A robot's tool flange turns in a 60 × 90 × 13 crossed-roller bearing, and this part holds that bearing in the wrist and closes the grease room in front. Measured forward from the wrist body's front face, which is 115 mm across: the bearing's outer ring stands out by 2 mm, an O-ring of 91 × 1.5 lies in a step 0.95 deep, and the turning flange, a disc of 90 mm, begins at 13 mm. A 70 × 85 × 7 shaft seal must sit between. The flange is already in place when this part is fastened. The payload tilts the bearing with about 14 N m at rest, and several times that in motion. The zero position of the flange must be readable here: a 4 mm key then drops into a notch in the disc's rim and one in this part, both on the wrist's underside. Spatter and dust outside; 400 a year.

A crossed-roller bearing works only if its ring is firmly clamped, so the ring must press on the bearing and not on the body. A recess of 90 mm, 1.8 deep, fits over the protruding bearing and leaves 0.2 mm open at the body's face; the O-ring closes that gap.

I turn it from 6061-T6, which is strong enough: 14 N m over eight screws on a 51 mm radius is at most about 70 N each at rest. At five times that in motion it is about 340 N, far below the 3 kN with which an M4 easily clamps. It is tumbled, then powder coated on its rim and front only. The recess, the back, the bores, the counterbores and the notch are masked: 0.08 mm of powder on each wall would make the recess 0.16 mm too tight for the bearing.

The outside matches the body at 115 mm. The front stands 12 mm from the body, 1 mm short of the disc. The seal sits flush in an 85 mm bore, 7.5 mm deep, which ends at a lip of 78.

The M4 screws lie on a 102 mm circle with 8 mm counterbores, whose inner edges are 47 mm from the axis. A key thus passes the 45 mm radius disc. A 4 mm notch in the front marks zero. It begins 44.5 mm from the axis with corners of 1.6 mm, so it has its full width only from 46.1 mm, and the disc ends at 45 mm: a plain square key would miss the disc. The key must have a step under its inner end, 2 mm long and 2 mm high, to reach over into the disc's notch.

The part in build123d (millimetres):

```python
"""Nose ring. The origin lies on the bearing's axis, 73 mm behind the wrist body's front face; z points forward."""

import math
from dataclasses import dataclass, replace
from functools import cache
from build123d import *

SHOULDER_X, SHOULDER_Z = 220, 495
ARM_LENGTH, ELBOW_OFFSET, FOREARM_LENGTH = 750, 230, 1015
ARM_LEAN, FOREARM_RISE, WRIST_DROP = 25, 30, 75
STOCK = 3  # on every machined face of a casting
LEAD = 0.6  # lead-in of seats and spigots
FLIP = Rot(180, 0, 0)
ALONG = Plane((0, 0, 0), x_dir=(0, 1, 0), z_dir=(1, 0, 0)).location  # z along a link, x up, y to the arm's side
FLOOR = Location()
SIDE = Plane.XZ.location  # x forward, y up, z to the lower arm's side
SHOULDER = SIDE * Pos(SHOULDER_X, SHOULDER_Z)
ARM = SHOULDER * Rot(0, 0, 90 + ARM_LEAN)
ARM_TOP = ARM * Pos(ARM_LENGTH, 0)
ELBOW_HUB = ARM_TOP * Rot(0, 0, FOREARM_RISE - 90 - ARM_LEAN)
ELBOW = ELBOW_HUB * Pos(0, ELBOW_OFFSET)  # x is the robot's fourth axis
PIVOT = ELBOW * Pos(FOREARM_LENGTH, 0)
WRIST = PIVOT * Rot(0, 0, -WRIST_DROP)
TOOL = WRIST * ALONG


def up(frame, z):
    """The face at height z that looks along the frame's z."""
    return frame * Pos(0, 0, z)


def down(frame, z):
    """The face at height z that looks against the frame's z; its y runs backward."""
    return frame * Pos(0, 0, z) * FLIP


def polar(r, angle, x=0, y=0):
    return x + r * math.cos(math.radians(angle)), y + r * math.sin(math.radians(angle))


def ring(pcd, count, start=0):
    return [polar(pcd / 2, start + 360 * k / count) for k in range(count)]


def mirrored(points):
    """Points or circles as seen from the other side."""
    return [(p[0], -p[1], *p[2:]) for p in reversed(points)]


def rounded(*corners):
    """The circles that round a counter-clockwise polygon of (x, y, radius)."""
    circles = []
    for k, (x, y, r) in enumerate(corners):
        a, b = [(Vector(*corners[(k + step) % len(corners)][:2]) - Vector(x, y)).normalized() for step in (-1, 1)]
        centre = Vector(x, y) + (a + b) * (r / abs(a.cross(b).Z))
        circles.append((centre.X, centre.Y, math.copysign(r, b.cross(a).Z)))
    return circles


def box(x0, y0, x1, y1, r):
    return rounded((x0, y0, r), (x1, y0, r), (x1, y1, r), (x0, y1, r))


def arcs(circles):
    """An outline is drawn like a belt round circles (x, y, r), counter-clockwise; a negative r is hollow.
    Gives each circle's arc as (centre, r, angle at its start, sweep); straight lines join the arcs."""
    normals = []
    for (x0, y0, r0), (x1, y1, r1) in zip(circles, circles[1:] + circles[:1]):
        normals.append(math.degrees(math.atan2(y1 - y0, x1 - x0) + math.asin((r0 - r1) / math.hypot(x1 - x0, y1 - y0))) - 90)
    return [((x, y), r, normals[k - 1], (normals[k] - normals[k - 1]) % 360 - 360 * (r < 0)) for k, (x, y, r) in enumerate(circles)]


def outline(circles, z=0):
    if len(circles) == 1:
        return Wire.make_circle(circles[0][2], Plane((*circles[0][:2], z)))
    bends = [[(*polar(r, start + sweep * t, *centre), z) for t in (0, 0.5, 1)] for centre, r, start, sweep in arcs(circles)]
    return Wire([edge for a, b in zip(bends, bends[1:] + bends[:1]) for edge in (Edge.make_three_point_arc(*a), Edge.make_line(a[2], b[0]))])


def prism(circles, z0, z1):
    return Solid.extrude(Face(outline(circles, z0)), (0, 0, z1 - z0))


def broken(profile):
    """A half section (r, z); a third number breaks that corner by so much."""
    points = []
    for k, (r, z, *edge) in enumerate(profile):
        ways = [(Vector(*profile[(k + step) % len(profile)][:2]) - Vector(r, z)).normalized() * edge[0] for step in (-1, 1)] if edge else [Vector()]
        points += [(r + way.X, z + way.Y) for way in ways]
    return points


def section(profile):
    return Face(Wire.make_polygon([(r, 0, z) for r, z in broken(profile)]))


def turned(*profile):
    return Solid.revolve(section(profile), 360, Axis.Z)


PITCH = {3: 0.5, 4: 0.7, 5: 0.8, 6: 1, 8: 1.25, 10: 1.5, 12: 1.75}
CLEARANCE = {3: 3.4, 4: 4.5, 5: 5.5, 6: 6.6, 8: 9, 10: 11}
COUNTERBORE = {3: 6, 4: 8, 5: 10, 6: 12, 8: 15, 10: 18}
CAP_HEAD = {3: (5.5, 2.5), 4: (7, 3), 5: (8.5, 4), 6: (10, 5), 8: (13, 6), 10: (16, 8), 12: (18, 10)}  # ISO 4762: head, key
BUTTON_HEAD = {3: (5.7, 1.65, 2), 4: (7.6, 2.2, 2.5), 5: (9.5, 2.75, 3), 6: (10.5, 3.3, 4), 8: (14, 4.4, 5)}  # ISO 7380: head, height, key
SUNK_HEAD = {3: (6.72, 2), 4: (8.96, 2.5)}  # ISO 10642: head, key
WASHER = {5: (5.3, 10, 1), 8: (8.4, 16, 1.6), 10: (10.5, 20, 2)}  # ISO 7089, 300 HV: bore, outside, thick
ZERO_NOTCH = 4


@dataclass
class Holes:
    """Holes drilled into a face, whose z points out of the metal."""
    name: str
    face: Location
    points: list
    d: float
    depth: float
    thread: float = 0  # tapped so deep
    pitch: float = 0
    through: bool = False
    reamed: bool = False
    sink: tuple = (0, 0)  # counterbore: across, deep
    cone: float = 0  # countersink: across
    above: float = 0  # metal that stands above the face

    def solids(self):
        r, (wide, deep) = self.d / 2, self.sink
        mouth = [(r, -deep), (wide / 2, -deep), (wide / 2, self.above)] if wide else [(r, r - self.cone / 2), (self.cone / 2, 0)] if self.cone else [(r, self.above)]
        hole = turned((0, -self.depth), (r, -self.depth), *mouth, (0, self.above))
        return [self.face * Pos(x, y) * hole for x, y in self.points]

    def from_behind(self):
        return replace(self, face=down(self.face, -self.depth), points=mirrored(self.points))


@dataclass
class Pocket:
    """A milled face or pocket of any outline, cut away from the floor to this height."""
    name: str
    face: Location
    circles: list
    height: float

    def solids(self):
        return [self.face * prism(self.circles, 0, self.height)]


@dataclass
class Screws:
    """Like screws whose heads bear on one face; grip is what they pass before their thread holds."""
    name: str
    m: int
    length: int
    face: Location
    points: list
    grip: float
    standard: str = "ISO4762"

    @property
    def copies(self):
        return [f"{self.name}-{k + 1}" for k in range(len(self.points))]

    def placed(self):
        return [self.face * Pos(x, y) * make_screw(self.standard, self.m, self.length) for x, y in self.points]

    def clear(self, sunk=0, start=0, depth=None):
        """The clearance holes: counterbored by sunk, or in a piece that lies start below the heads."""
        wide = COUNTERBORE[self.m] if sunk else 0
        cone = SUNK_HEAD[self.m][0] if self.standard == "ISO10642" and not start else 0
        return Holes(self.name + "s", up(self.face, sunk - start), self.points, CLEARANCE[self.m], depth or self.grip + sunk - start, through=True, sink=(wide, sunk), cone=cone)

    def washers(self):
        return [self.face * Pos(x, y, -WASHER[self.m][2]) * make_ring(*WASHER[self.m]) for x, y in self.points]

    def under_washers(self, top=0):
        """The clearance holes of screws with washers, counterbored from a face that lies top above their threads."""
        _, wide, thick = WASHER[self.m]
        sink = (wide + 1, top + thick - self.grip) if top else (0, 0)
        return Holes(self.name + "s", up(self.face, sink[1] - thick), self.points, CLEARANCE[self.m], top or self.grip - thick, through=True, sink=sink)

    def spot_faces(self, d=0):
        """Flat seats for the heads on a cast face."""
        return Holes(self.name + " seats", self.face, self.points, d or COUNTERBORE[self.m], 0, above=STOCK)

    def tapped(self, through=0):
        thread = through or math.ceil(2 * (self.length - self.grip + 1.6 * PITCH[self.m])) / 2
        depth = through or thread + math.ceil(3.4 * PITCH[self.m]) / 2
        return Holes(self.name + "s", up(self.face, -self.grip), self.points, self.m, depth, thread=thread, through=bool(through))


def zero_notch(face, r0, r1, depth):
    """A notch along the x of a face."""
    return Pocket("zero notch", up(face, -depth), box(r0, -ZERO_NOTCH / 2, r1, ZERO_NOTCH / 2, 1.6), depth)


def machine(features, frame=FLOOR):
    """Cuts these features, one after another, from the piece being built, which stands in this frame."""
    for feature in features:
        add([frame.inverse() * solid for solid in feature.solids()], mode=Mode.SUBTRACT, clean=False)


WRIST_D = 115
WRIST_FRONT = 73
NOSE_END = 85
J6_BEARING, J6_BEARING_Z, J6_SEAL = (60, 90, 13), 62, (70, 85, 7)
CLAMP_GAP = 0.2  # stays open under the nose ring, so that its screws clamp the bearing's outer ring
J6_SHOULDER = J6_BEARING_Z + J6_BEARING[2]
NOSE_SCREWS = Screws("Nose ring screw", 4, 16, up(TOOL, NOSE_END - 4.5), ring(102, 8, 22.5), NOSE_END - 4.5 - WRIST_FRONT)
J6_ZERO = TOOL * Rot(0, 0, 180)
NOSE_CUTS = [NOSE_SCREWS.clear(sunk=4.5), zero_notch(up(J6_ZERO, NOSE_END), 44.5, 60, 1.5)]
NOSE_PROFILE = [(39, J6_SHOULDER), (J6_BEARING[1] / 2, J6_SHOULDER), (J6_BEARING[1] / 2, WRIST_FRONT + CLAMP_GAP), (WRIST_D / 2, WRIST_FRONT + CLAMP_GAP, 0.5), (WRIST_D / 2, NOSE_END, 1), (J6_SEAL[1] / 2, NOSE_END, LEAD), (J6_SEAL[1] / 2, NOSE_END - 7.5), (39, NOSE_END - 7.5)]


def turned_piece(profile, features=(), frame=FLOOR):
    with BuildPart() as piece:
        revolve(section(profile), Axis.Z)
        machine(features, frame)
    return piece.part


def hexagon(across, z0, z1):
    return Solid.extrude(Face(Wire.make_polygon([(*p, z0) for p in ring(across / math.cos(math.pi / 6), 6)])), (0, 0, z1 - z0))


@cache
def make_screw(standard, m, length):
    r = m / 2
    if standard == "ISO4762":
        (wide, key), top = CAP_HEAD[m], m
        head = [(r, 0), (wide / 2, 0), (wide / 2, top, 0.1 * m)]
    elif standard == "ISO7380":
        wide, top, key = BUTTON_HEAD[m]
        head = [(r, 0), (wide / 2, 0), (wide / 2, 0.15 * top), (0.44 * wide, 0.45 * top), (0.34 * wide, 0.78 * top), (0.62 * key, top)]
    elif standard == "ISO10642":
        (wide, key), top = SUNK_HEAD[m], 0
        head = [(r, r - wide / 2), (wide / 2, 0)]
    else:
        key, top, head = m / 2, 0, [(r, 0)]
    with BuildPart() as screw:
        revolve(section([(0, -length), (r, -length, 0.1 * m), *head, (0, top)]), Axis.Z)
        add(hexagon(key, top - 0.4 * m, top), mode=Mode.SUBTRACT)
    return screw.part


@cache
def make_ring(bore, outside, thick):
    return turned_piece([(bore / 2, 0), (outside / 2, 0), (outside / 2, thick), (bore / 2, thick)])


profile = NOSE_PROFILE
features = NOSE_CUTS
frame = TOOL

with BuildPart() as piece:
    revolve(section(profile), Axis.Z)
    machine(features, frame)

result = piece.part
```
